One upright post guides the height-adjustable cutting deck of a robotic mower. The deck has two polymer bushes on it, bore 8.05 mm and each 10 mm long, which span 64 mm overall; it travels 46 mm and can float up a further 8 mm. The post stands on an M5 threaded insert in the chassis, and at the top an M4 screw holds a plastic bridge down on its end. Leave 2 mm between the bushes and the seats at both ends of travel. When something pushes up with about 50 N under the far disc's outer edge, the bushes load the post with a couple of about 14 N m. The space is sealed but may be damp, and the bushes run without oil. Yearly need: 30,000, one a mower.

The travel sets the length: 64 + 46 + 8 + 2 + 2 = 122 mm between the seats. A diameter of 7.9 mm leaves 0.15 mm in the bushes, enough to slide dry without much tilt.

Treating the ends as pinned, a 14 N m couple gives reactions of 14 / 0.122 = 115 N. The further bush is 61 mm from its end, so the post bends with 7 N m. On a section modulus of 48 mm³ that is about 146 MPa, which 304 stainless carries. It also needs no plating that the bushes could wear through.

The shape is a straight rod with a smaller end, so it is turned from bar on an automatic lathe, which also cuts the relief and the tapped hole. Heading would save little, as the rod has no head and the relief is an undercut. Below is an M5 stud, 7 mm long, with a relief at its root so that the shoulder sits flat on the insert. The top has an M4 thread 9 mm deep, and a slot 1.2 mm wide for a driver.

The model, in CadQuery:

```python
"""Guide post."""

import cadquery as cq

POST_Z = 131
POST_TOP = 223
GUIDE_RISE = 30
PITCH = {3: 0.5, 4: 0.7, 5: 0.8}


def turned(profile):
    """A profile of (radius, z) revolved about z."""
    return cq.Workplane("XZ").polyline(profile).close().revolve(360, (0, 0, 0), (0, 1, 0))


def tapped(z, d, length):
    """A blind tapped hole down from z: the thread at its major diameter, then the rest of the core hole."""
    core, depth = (d - PITCH[d]) / 2, length + 2 * PITCH[d]
    return turned([
        (0, z + 1), (d / 2, z + 1), (d / 2, z - length), (core, z - length),
        (core, z - depth), (0, z - depth - 0.6 * core),
    ])


POST_RELIEF = (4, -1.1, 0)
POST_L, POST_SLOT = POST_TOP - POST_Z, (1.2, 1.5)  # the slot takes a driver
GUIDE_POST = (7.9, POST_L + GUIDE_RISE)


def post_profile(d, length):
    relief, z0, z1 = POST_RELIEF
    return [
        (0, -7), (2.1, -7), (2.5, -6.5), (2.5, z0), (relief / 2, z0), (relief / 2, z1),  # M5 below
        (d / 2, z1), (d / 2, length - 0.4), (d / 2 - 0.4, length), (0, length),
    ]


def deck_post(d, length):
    width, depth = POST_SLOT
    slot = (
        cq.Workplane("XY", origin=(0, 0, length - depth))
        .rect(10, width)
        .extrude(depth + 1)
    )
    return turned(post_profile(d, length)).cut(tapped(length, 4, 9)).cut(slot)


result = deck_post(*GUIDE_POST)
```
